- The carrier's thin nose sheet covers a laser scanner. This part must stop the sheet before a push reaches the scanner.
- Datum: outer face of the frame's 5 mm stainless end wall (x = 0), vehicle's centre line (y = 0), floor (z = 0).
- The end wall reaches up to z = 215.
- The sheet's inner face lies at x = 121.3 at y = 51, and at 120.6 at y = 68.
- Scanner: y = ±51, front at x = 113. On the other side a service box starts at y = 68.
- A liner below ends at z = 112.
- Worst push: 2.2 kN, the vehicle's own peak thrust, on one such part.
- Damp, wiped with disinfectant.
- Two at each end of the vehicle, 240 a year.

A plate on edge is the simplest strut that fits a 17 mm wide space. I cut it from 5 mm stainless 304, so that it welds straight to the end wall, and set it from y = 56 to 61, 5 mm clear of the scanner.

It is 119.9 mm long. That leaves 1 mm to the sheet, so the nose goes on without being forced, yet a push meets the rib long before the 8 mm to the scanner is used up.

From z = 114 to 211 it backs nearly the whole height of the scanner. The push gives 2,200 / (5 × 97) = 4.5 MPa. As a strut fixed at one end it would buckle at about 35 kN, so it needs no flange. The two corners at the tip are rounded to 3 mm. The part is a laser-cut blank, with no bend and no hole. Once it is welded on, its tip is dressed to a template of the nose, because a welded frame can be out by more than the 1 mm gap.

The part in CadQuery (millimetres):

```python
"""Nose rib. Stands on the end wall, and takes a push on the nose's sheet past the scanner.

x counts from the vehicle's middle, so the end wall's outer face is x = 717; z counts from the floor.
The rib is drawn about y = 0, and is welded on with its middle at y = 58.5 on each side.
"""

import math

import cadquery as cq

SKIN = 1.5
BODY_Y = 307  # half the width over the skin; the screw heads make up 620
CORNER_X, CORNER_R, CORNER_TURN = 712, 115, 82  # the nose's corners, joined by a shallow bow
CORNER_LAND = 3  # flat between corner and bow
NOSE_RIB_Y, NOSE_RIB_Z, NOSE_RIB_GAP = (56, 208), (114, 211), 1  # ribs back the nose's wall on each side of the scanner and at its corners
FRAME_T = 5
FRONT_X = CORNER_X


def bow_x(y, inset=0):
    """Where the nose's bow stands at y, in plan."""
    lean = math.radians(90 - CORNER_TURN)
    corner_r = CORNER_R - inset
    land_x = CORNER_X + corner_r * math.cos(lean) + CORNER_LAND * math.sin(lean)
    land_y = BODY_Y - CORNER_R + corner_r * math.sin(lean) - CORNER_LAND * math.cos(lean)
    bow_r = land_y / math.sin(lean)
    return land_x - bow_r * math.cos(lean) + math.sqrt(bow_r**2 - y**2)


y = NOSE_RIB_Y[0]

tip = bow_x(y + FRAME_T, SKIN + NOSE_RIB_GAP)
back = FRONT_X + FRAME_T
rib = (
    cq.Workplane("XY", origin=(back, 0, NOSE_RIB_Z[0]))
    .box(round(tip, 1) - back, FRAME_T, NOSE_RIB_Z[1] - NOSE_RIB_Z[0], centered=(False, True, False))
    .faces(">X")
    .edges("|Y")
    .fillet(3)
)

result = rib
```
